Joins a robot's lifting column to its swinging arm. Datum: column axis, z 0 at the column's top, y rearwards; mm.

- Column: spigot Ø76 x 3, four M6 on Ø90 at 45°. A Ø50 post rises inside to z 25.
- Bearing outer rings: Ø47, z 32 to 44; Ø62, z 130 to 144. A cap holds the lower one down: four M4 on Ø58, screwed from beneath.
- Arm: z 52 to 107, swings 100° each side of the front. Its root sweeps radius 39.5. Rubber stops Ø10, 43 out from the axis at z 80, their faces 32 off its centreline, must land flat at 108°.
- Drive on z 146: pilot Ø62 x 1.9 in the upper bearing's seat, flange Ø104, four M4 on Ø96 at 45°, Ø4 pin at x 48.
- Wiring box on y 58: M4 at x ±26, z 68 and 130. Inside it: sensor board, M3 at x 0, z 84 and 126; the arm's home sensor, M5 x 0.5 through the back at x 0, z 60; earth screw, M4 at x -12, z 60.
- Loads: 30 N m tilting, 60 N m about the axis.
- 200 a year.

The arm swings between its two bearings, so the bracket becomes a C: a Ø105 barrel below, a Ø106 bowl above and a back that joins them. The bearings' centres are 99 mm apart, and 30 N m loads each with 303 N.

From a solid block most of the metal would be cut away. At 200 a year a sand pattern pays, so I cast it in A356. The mould parts at x 0, with 1.2° of draft to both sides.

The back is 72 mm wide. Its mouth is milled at y 41, 1.5 mm clear of the arm's root, which leaves 17 mm of metal. Its front corners slope by 18°, so the stops land flat at 108°; there it is 12.7 mm thick. Taken at that thickness throughout, 60 N m twists it with 60,000/(0.3 x 72 x 12.7²) = 17 N/mm².

A Ø76 bore, 28 mm deep, takes the spigot and clears the post. Bearing seats, top, underside, rear face and the barrel's top, on which the cap sits, are machined.

The model, in FreeCAD:

```python
"""Shoulder bracket."""

import math
import FreeCAD as App
import Part
from FreeCAD import Vector

UP, DOWN = Vector(0, 0, 1), Vector(0, 0, -1)
MINUS_Y = Vector(0, -1, 0)
PITCH = {3: 0.5, 4: 0.7, 5: 0.8, 6: 1, 8: 1.25, 10: 1.5}
TAP_DRILL = {3: 2.5, 4: 3.3, 5: 4.2, 6: 5, 8: 6.8}
CLEARANCE = {3: 3.4, 4: 4.5, 5: 5.5, 6: 6.6, 8: 9, 10: 11}
COUNTERBORE = {3: 6.2, 4: 8, 5: 10, 6: 11, 8: 14, 10: 17.5}
DRILL_POINT = 140


def polar(r, angle, z=0):
    return (r * math.cos(math.radians(angle)), r * math.sin(math.radians(angle)), z)


def circle(d, count, first=0, z=0):
    return [polar(d / 2, first + 360 * k / count, z) for k in range(count)]


def both_sides(points):
    return [(side * x, *rest) for x, *rest in points for side in (1, -1)]


def turned(points):
    """A solid of revolution about Z through the points (radius, z)."""
    corners = [Vector(r, 0, z) for r, z in points]
    face = Part.Face(Part.makePolygon([*corners, corners[0]]))
    return face.revolve(Vector(0, 0, 0), UP, 360)


def holes(at, way, profile):
    """Cutters for like holes: their mouths, the way into the metal, and their profile (radius, depth)."""
    cutter = turned(profile)
    turn = App.Rotation(UP, way)
    return [cutter.transformed(App.Placement(Vector(*p), turn).toMatrix()) for p in at]


def drill_tip(r, depth):
    return (0, depth + r / math.tan(math.radians(DRILL_POINT / 2)))


def clear(m, at, way, depth, head):
    """Through holes for screws, with a counterbore head deep."""
    r, head_r = CLEARANCE[m] / 2, COUNTERBORE[m] / 2
    return holes(at, way, [(0, 0), (head_r, 0), (head_r, head), (r, head), (r, depth), (0, depth)])


def tapped(m, at, way, thread, through=False):
    """Threads stand at their major diameter."""
    if through:
        return holes(at, way, [(0, 0), (m / 2, 0), (m / 2, thread), (0, thread)])
    r, depth = TAP_DRILL[m] / 2, round(thread + 3 * PITCH[m], 1)
    return holes(at, way, [(0, 0), (m / 2, 0), (m / 2, thread), (r, thread), (r, depth), drill_tip(r, depth)])


DRAFT = 1.2
PIN_L = 12
COLUMN_PCD = 90
HEAD_SPIGOT = 76
BARREL_D, BARREL_H, BOWL_D, BOWL_FOOT, YOKE_H, BOWL_R = 105, 42, 106, 109, 146, 11
BACK_W, BACK_FRONT, BACK_Y = 72, 39, 58
MOUTH_Y, MOUTH_TOP = 41, 108  # the back is milled where the arm's root swings
LAND_ANGLE, LAND_FOOT = 18, 48  # the back's front corners are cast as lands, which the arm's bumpers meet flat
SHOULDER_UPPER, SHOULDER_LOWER = (35, 62, 14), (25, 47, 12)  # angular contact 7007 and 7005, back to back
YOKE_ROOF, LOWER_SEAT, UPPER_SEAT, LOWER_WAY, UPPER_WAY = 28, 32, 130, 42, 56
YOKE_CAP_HOLES = clear(4, circle(58, 4, z=YOKE_ROOF), UP, BARREL_H - YOKE_ROOF, head=2)
YOKE_COLUMN_HOLES = tapped(6, circle(COLUMN_PCD, 4, 45), UP, 14)
YOKE_BOX_HOLES = tapped(4, both_sides([(26, BACK_Y, z) for z in (68, 130)]), MINUS_Y, 10)
YOKE_BOARD_HOLES = tapped(3, [(0, BACK_Y, z) for z in (84, 126)], MINUS_Y, 8)
YOKE_SENSOR_HOLE = tapped(5, [(0, BACK_Y, 60)], MINUS_Y, BACK_Y - MOUTH_Y, through=True)
YOKE_EARTH_HOLE = tapped(4, [(-12, BACK_Y, 60)], MINUS_Y, 10)
ARM_W = 56
BUMPER_T = 14
BUMPER_SUNK = 10

SHOULDER_FEET = (96, 4, 45)  # circle, count, first angle
PIN_D = 4  # a spring pin takes the drive housing's torque
PIN_DEPTH = PIN_L / 2 + 0.5
YOKE_STACK_HOLES = tapped(4, circle(*SHOULDER_FEET, YOKE_H), DOWN, 12)
YOKE_PIN_HOLE = holes([(SHOULDER_FEET[0] / 2, 0, YOKE_H)], DOWN, [(0, 0), (PIN_D / 2, 0), (PIN_D / 2, PIN_DEPTH), drill_tip(PIN_D / 2, PIN_DEPTH)])


def mirrored_in_x(half):
    return [*half, *[(-x, y) for x, y in reversed(half) if x]]


def drafted(low, high, half):
    """A section whose low side has draft to both sides of a parting x = 0: from low to high where it ends, at x = +-half."""
    more = half * math.tan(math.radians(DRAFT))
    return mirrored_in_x([(0, low - more), (half, low), (half, high)])


def raise_face(points, z0, z1):
    """Extrudes a section (x, y) from z0 to z1."""
    corners = [Vector(x, y, z0) for x, y in points]
    return Part.Face(Part.makePolygon([*corners, corners[0]])).extrude(Vector(0, 0, z1 - z0))


def along_y(points):
    """Extrudes a section (x, z) along y, past the bowl on both sides."""
    corners = [Vector(x, -BOWL_D, z) for x, z in points]
    return Part.Face(Part.makePolygon([*corners, corners[0]])).extrude(Vector(0, 2 * BOWL_D, 0))


def bore(d, z0, z1):
    return Part.makeCylinder(d / 2, z1 - z0, Vector(0, 0, z0))


def seat(d, z0, z1, lead=0.4):
    """A bore from its mouth at z0 to its shoulder at z1, with a lead-in."""
    way = math.copysign(lead, z1 - z0)
    return turned([(0, z0), (d / 2 + lead, z0), (d / 2, z0 + way), (d / 2, z1), (0, z1)])


def make_bowl():
    """The bowl as cast; its underside has draft from the parting x = 0."""
    r, foot = BOWL_D / 2, BOWL_FOOT - 1
    bowl = Part.makeCylinder(r, YOKE_H - foot, Vector(0, 0, foot))
    bowl = bowl.makeFillet(BOWL_R, [e for e in bowl.Edges if e.CenterOfMass.z < foot + 0.1])
    return bowl.common(along_y(drafted(BOWL_FOOT + 0.5, YOKE_H + 1, r + 1)))


def land_relief():
    """The room in front of the two lands, between barrel and bowl; it opens toward both sides, for draft."""
    r, slope = BOWL_D / 2 + 1, math.radians(LAND_ANGLE)
    y, more = (ARM_W / 2 + BUMPER_T - BUMPER_SUNK) / math.cos(slope), r * math.tan(math.radians(DRAFT))
    relief = raise_face(mirrored_in_x([(r, 0), (r, y + r * math.tan(slope)), (0, y)]), 0, YOKE_H)
    return relief.common(along_y(mirrored_in_x([(0, LAND_FOOT + more), (r, LAND_FOOT), (r, BOWL_FOOT + 0.5), (0, BOWL_FOOT + 0.5 - more)])))


barrel = Part.makeCylinder(BARREL_D / 2, BARREL_H)
back = raise_face(drafted(BACK_FRONT, BACK_Y, BACK_W / 2), 0, YOKE_H)
yoke = back.fuse(barrel).fuse(make_bowl()).removeSplitter()
yoke = yoke.cut(land_relief())
yoke = yoke.cut(Part.makeBox(2 * BOWL_D, MOUTH_Y, MOUTH_TOP - BARREL_H, Vector(-BOWL_D, 0, BARREL_H)))
yoke = yoke.removeSplitter()

for cutter in (
    seat(HEAD_SPIGOT, 0, YOKE_ROOF),
    bore(LOWER_WAY, 0, BARREL_H),
    seat(SHOULDER_LOWER[1], BARREL_H, LOWER_SEAT),
    bore(UPPER_WAY, MOUTH_TOP, YOKE_H),
    seat(SHOULDER_UPPER[1], YOKE_H, UPPER_SEAT),
):
    yoke = yoke.cut(cutter)

for group in (YOKE_CAP_HOLES, YOKE_COLUMN_HOLES, YOKE_STACK_HOLES, YOKE_PIN_HOLE, YOKE_BOX_HOLES, YOKE_BOARD_HOLES, YOKE_SENSOR_HOLE, YOKE_EARTH_HOLE):
    for cutter in group:
        yoke = yoke.cut(cutter)

result = yoke.removeSplitter()
Part.show(result)
```
